Backbone of a handheld tester, between front shell and rear covers. Datum: its rear face; X right, Y up, Z to the user; places X/Y, mm.

- Room: X±116, Y−80.5 to 76.5; corners |X|103.2–116, to |Y|89.8.
- M3 screws into shell inserts ±93/69, ±93/−72, faces Z14.
- Straps round ±109/±85, 100 N each; shell sockets Ø4.1, Z18–23.
- Module: M3 screws ±88/55, ±102/−23.5; Ø6.5 guide sockets −60/68, 70/−22.
- Battery cover: M3 screws ±103/−55; guide sockets ±106/−72.
- Battery 148x39 at 22/−59, 1 clear; Ø6.8 notches −52/−68, 96/−63.
- Connectors pass through: 26.4x6 at −35/35, 14.7x8 at −43/−50.
- Processor 17x17 at 22/8, face Z14.4, 3 mm pad; cool it.
- Support key board, Z24.9, at 93/25.3, 93/−12, 0/−66, 42.5/−66.
- Earth pads −8/56, 48/−46, ends Z13.4; the module's press on the rear face at −78/0, 60/30.
- Lock slot 3x7 at Y5.5, Z−4.8 in the case's right face, X118.5, where the plate may reach.
- 4,000 yearly.

Bars, pegs, posts and threads all grow from one plate that must also conduct heat, so it is die cast in aluminium A380 with a 2 mm wall. The six M3 holes are drilled and tapped afterwards. Paint leaves the threads and earth spots bare.

Strap bars taper from 5.5 to 5 mm. The weak point is the 12.2 mm neck below each: 100 N at mid-bar gives 900 N·mm / 8.1 mm³, about 111 MPa. A strap at the far end nearly doubles that until the bar's 3.2 mm tip bears in its socket, so this case needs a test.

Six guide pegs, 6 mm thick and 10 mm long, have conical ends to find their sockets. Four low pads keep the battery 1 mm away.

A pedestal, hollow behind to keep the wall even, squeezes the thermal pad to 2.3 mm. A rib 3 mm high frames the middle. Slots beside the battery let warm air through to the rear.

The part in CadQuery (millimetres):

```python
"""Back plate."""

import math
import cadquery as cq

WALL = 2.5
DRAFT = 1.5
SHUT_OFF = 3  # draft of the lock tab's sides
SIDE = 118.5
TOP = 79
BOTTOM = -83
EAR_X = 100.5
EAR_Y = 90.5
POCKET_X = EAR_X + WALL
POCKET_D = 18
BAR_X, BAR_Y, BAR_D = 109, 85, 5
BAR_TIP = 3.2
CASE_CLEAR_D = 3.7
PAD_X = 93
PAD_Y = 25.3
ROW_Y = -66
POWER_X = 42.5
LOCK_Y, LOCK_L, LOCK_D = 5.5, 21, 9
BOARD_T = 1.6
PLATE_T = 2
KEYS_Z, MAIN_Z, WELL_Z, TAPPED_L = 26.5, 18, 12, 6
PARTS_Z = MAIN_Z - BOARD_T
BOSS_D = 6.2
WELL_D = 7
CASE_SCREWS = [(x, y) for x in (-93, 93) for y in (69, -72)]
KEY_POSTS = [(PAD_X, PAD_Y), (PAD_X, -12), (0, ROW_Y), (POWER_X, ROW_Y)]
CPU_X, CPU_Y, CPU_L, CPU_T, PAD_T, PAD_SQUEEZE = 22, 8, 17, 2, 3, 0.7
PEDESTAL_Z = PARTS_Z - CPU_T - PAD_T + PAD_SQUEEZE
DOCK_X = -35
DOCK_Y = 35
DOCK_ROW = 10
PIN_PITCH = 2.54
DOCK_L = DOCK_ROW * PIN_PITCH + 1
DOCK_W = 6
EARTH_W = 4
EARTH_GAP = 3
PLATE_EARTHS = [(-8, 56), (48, -46)]
PACK_X = 22
PACK_Y = -59
PACK_L = 148
PACK_H = 39
PACK_GAP = 1
PACK_GUIDES = [(PACK_X - PACK_L / 2, -68), (PACK_X + PACK_L / 2, -63)]
BLADES_X, BLADES_Y, BLADES = -43, -50, 5
HUMP_SCREWS, HUMP_GUIDES = [(-103, -55), (103, -55)], [(-106, -72), (106, -72)]
VENT_X = -80
GUIDE_D = 6
GUIDE_L = 10
MODULE_SCREWS = [(s * x, y) for s in (-1, 1) for x, y in ((88, 55), (102, -23.5))]
GUIDES = [(-60, 68), (70, -22)]


def cones(points, d, z0, z1, draft):
    """Bosses at the points: d across at z1, and wider toward their roots at z0."""
    high = abs(z1 - z0)
    root = d / 2 + high * math.tan(math.radians(draft))
    boss = cq.Solid.makeCone(root, d / 2, high, cq.Vector(0, 0, z0), cq.Vector(0, 0, z1 - z0))
    return cq.Workplane().pushPoints(points).eachpoint(lambda loc: boss.moved(loc))


def rib(length, width, z0, z1, draft):
    """A rib or a block about the origin, length x width at its root at z0."""
    inset = 2 * abs(z1 - z0) * math.tan(math.radians(draft))
    return (
        cq.Workplane(origin=(0, 0, z0))
        .rect(length, width)
        .workplane(offset=z1 - z0)
        .rect(length - inset, width - inset)
        .loft(ruled=True)
    )


def rounded(length, width, radius):
    return cq.Sketch().rect(length, width).vertices().fillet(radius)


def plate_outline():
    gap = WALL + 0.3
    x, y = SIDE - gap, EAR_Y - 1
    ear = x - (SIDE - POCKET_X - 2 * gap + WALL - 0.2)
    top, bottom = TOP - gap, BOTTOM + gap
    points = [
        (-x, -y), (-ear, -y), (-ear, bottom), (ear, bottom), (ear, -y), (x, -y),
        (x, y), (ear, y), (ear, top), (-ear, top), (-ear, y), (-x, y), (-x, -y),
    ]
    return cq.Sketch().polygon(points).vertices("<X or >X").fillet(8)


def lock_tab():
    """The lock's tab as a solid."""
    half = LOCK_L / 2
    tip = half - LOCK_D * math.tan(math.radians(SHUT_OFF))
    side = (
        cq.Sketch()
        .polygon([
            (LOCK_Y - half, 0), (LOCK_Y - tip, -LOCK_D), (LOCK_Y + tip, -LOCK_D),
            (LOCK_Y + half, 0), (LOCK_Y - half, 0),
        ])
        .vertices("<Y")
        .fillet(3.5)
    )
    section = (
        cq.Workplane("XZ", origin=(0, LOCK_Y, 0))
        .polyline([(SIDE - 6, 0), (SIDE - 2.8, -4), (SIDE - 2.5, -LOCK_D), (SIDE - 0.3, -LOCK_D), (SIDE, 0)])
        .close()
        .extrude(LOCK_L, both=True)
    )
    return (
        cq.Workplane("YZ", origin=(SIDE - 6, 0, 0))
        .placeSketch(side)
        .extrude(6)
        .intersect(section)
        .cut(rib(8, 11.5, -LOCK_D, 0, 2).translate((SIDE - 6.5, LOCK_Y, 0)))
    )


def lock_slot():
    """Security slot, 3 x 7."""
    return cq.Workplane("YZ", origin=(SIDE - 4, LOCK_Y, -4.8)).placeSketch(rounded(7, 3, 1)).extrude(6)


plate = cq.Workplane().placeSketch(plate_outline()).extrude(PLATE_T, taper=DRAFT)

# strap bars, whose tips stand in the shell
bars = [(x, y) for x in (-BAR_X, BAR_X) for y in (-BAR_Y, BAR_Y)]
plate = (
    plate.union(cones(bars, BAR_D, PLATE_T, POCKET_D - 0.3, 1))
    .union(cones(bars, BAR_D + 0.4, PLATE_T, PLATE_T + 1, 25))
    .union(cones(bars, BAR_TIP, POCKET_D - 0.3, POCKET_D + 4, 1.5))
)
plate = plate.union(lock_tab()).cut(lock_slot())

# Screw wells, tapped bosses, posts, guide pegs, ribs and the processor's pedestal
plate = (
    plate.union(cones(CASE_SCREWS, WELL_D + 3.6, PLATE_T, WELL_Z + PLATE_T, 2))
    .cut(cones(CASE_SCREWS, WELL_D, 0, WELL_Z, 3))
    .cut(cones(CASE_SCREWS, CASE_CLEAR_D, WELL_Z, WELL_Z + PLATE_T, 2))
)
tapped = MODULE_SCREWS + HUMP_SCREWS
plate = plate.union(cones(tapped, BOSS_D, PLATE_T, TAPPED_L, 2)).cut(
    cq.Workplane().pushPoints(tapped).circle(3 / 2).extrude(TAPPED_L)
)
plate = plate.union(cones(KEY_POSTS, 3.4, PLATE_T, KEYS_Z - BOARD_T, 1.5))
plate = plate.union(cones(PLATE_EARTHS, EARTH_W, PLATE_T, PARTS_Z - EARTH_GAP, 1.5))
pegs = GUIDES + HUMP_GUIDES + PACK_GUIDES
plate = plate.union(cones(pegs, GUIDE_D, 0, 3 - GUIDE_L, 1)).union(
    cones(pegs, GUIDE_D - 3, 3 - GUIDE_L, -GUIDE_L, 26)
)
# hold the battery off the warm plate
rests = [(PACK_X + s * (PACK_L - 44) / 2, PACK_Y + t * (PACK_H - 14) / 2) for s in (-1, 1) for t in (-1, 1)]
plate = plate.union(cones(rests, 5, 0, -PACK_GAP, 10))

ring = cq.Workplane(origin=(0, CPU_Y, PLATE_T)).placeSketch(rounded(160, 84, 6)).extrude(3, taper=3)
ring = ring.cut(cq.Workplane(origin=(0, CPU_Y, PLATE_T)).placeSketch(rounded(156, 80, 4)).extrude(3, taper=-3))
plate = plate.union(ring)

cpu = (CPU_X, CPU_Y, 0)
plate = (
    plate.union(rib(CPU_L + 5.6, CPU_L + 5.6, PLATE_T, PEDESTAL_Z + 0.7, 5).translate(cpu))
    .cut(rib(CPU_L + 0.3, CPU_L + 0.3, PEDESTAL_Z + 0.7, PEDESTAL_Z, 5).translate(cpu))
    .cut(rib(CPU_L + 1.4, CPU_L + 1.4, 0, PEDESTAL_Z - PLATE_T, 5).translate(cpu))
)
deck = cq.selectors.BoxSelector((6 - SIDE, 4 - TOP, PLATE_T - 0.1), (SIDE - 6, TOP - 4, PLATE_T + 0.1))
plate = plate.edges(deck).fillet(0.8)

# windows for the two connectors, and vents into the battery cover
plate = (
    plate.cut(
        cq.Workplane(origin=(DOCK_X, DOCK_Y, 0))
        .placeSketch(rounded(DOCK_L + 3, DOCK_W + 3, 1))
        .extrude(PLATE_T, taper=-3)
    )
    .cut(
        cq.Workplane(origin=(BLADES_X, BLADES_Y, 0))
        .placeSketch(rounded(BLADES * PIN_PITCH + 4, 10, 1))
        .extrude(PLATE_T, taper=-3)
    )
    .cut(
        cq.Workplane(origin=(VENT_X + 10, PACK_Y, 0))
        .rarray(6, 1, 5, 1)
        .slot2D(28, 3, 90)
        .extrude(PLATE_T, taper=-3)
    )
)

result = plate
```
